Two metal contacts on top of a mower's deck tell it when it rains: drops bridge them and a small current flows. Design one of the pair.

- Datum: the flat pad on the deck, with the contact standing above it.
- The hole through the deck is Ø3.1 and 8 mm deep.
- The second contact's axis is 10.5 mm away. At least 4 mm must stay open between the two.
- Below the deck, a crimped sleeve for a Ø3 pin is pushed on and needs 4 mm of length.
- No water may pass into the deck, where the electronics are.
- It stays outdoors all season, carries a sensing current, and gets wiped and brushed by hands and twigs.
- 40,000 a year.

Plain steel would rust, and plating would wear off under twigs and a sensing current, so I use solid stainless 304. The shape is a simple pin with a head, which can be headed from wire with hardly any waste.

The shank is Ø3 and fills the hole with 0.1 mm left for adhesive, which both holds the pin and seals it over the full 8 mm. It is 12 mm long, so 4 mm stand out below for the sleeve, and the tip tapers to Ø2.6 to start it.

The head is Ø5.4. It covers the hole and its glue, and leaves 10.5 − 5.4 = 5.1 mm to the other contact. It rises only 2.5 mm and is domed, so twigs slide over it and water runs off once the rain stops.

The part in OpenSCAD (millimetres):

```openscad
// Rain pin.

$fn = 96;

// A section (r, z) revolved about a vertical axis.
module turned(section) {
    rotate_extrude() polygon(section);
}

RAIN_PIN = [
    [0, -12], [1.3, -12], [1.5, -11.4], [1.5, 0], [2.7, 0],
    [2.7, 0.8], [2.1, 1.8], [1, 2.4], [0, 2.5]
];

turned(RAIN_PIN);
```
